Two pinions in each drive unit, 1,000 a year in all, must be kept from sliding off the lower ends of their shafts by the same part; both have straight teeth, so only weight and vibration push them off. Each shaft ends 1 mm inside the pinion's seat face and has an M5 thread in its centre. The first pinion has a 15 mm bore with a keyway, a tooth root diameter of 26.25 mm and 7 mm of free height below it; the second has a 22 mm spline and a recess 25 mm wide and 6 mm deep, out of which nothing may stand.

The second pinion sets the size: the disc must be wider than its 22 mm spline and enter its 25 mm recess. At 24 mm it does both, and on the first pinion it stays inside the tooth roots.

A screw head on top would stand out of the recess, so the 5.5 mm hole is countersunk to 11.2 mm for a flush M5 head. The disc is 5 mm thick. That leaves 2.15 mm of straight hole under the countersink, 1 mm of spare depth in the recess and 2 mm below the first pinion. With so little load, C45 turned from bar is enough, unhardened. One part for both places doubles the batch.

CAD program (CadQuery, mm):

```python
"""End washer, drawn upside down: z = 0 is the face that lies against the pinion, and the countersink faces down in place."""

import cadquery as cq

CLEAR = {3: 3.4, 5: 5.5, 6: 6.6, 8: 9, 10: 11}
END_WASHER_D = 24
WASHER_T = 5

piece = (
    cq.Workplane("XY")
    .circle(END_WASHER_D / 2)
    .extrude(WASHER_T)
    .faces("<Z")
    .edges()
    .chamfer(0.4)
    .faces(">Z")
    .edges()
    .chamfer(0.5)
    .faces(">Z")
    .workplane(origin=(0, 0, WASHER_T))
    .cskHole(CLEAR[5], 11.2, 90)
)

result = piece
```
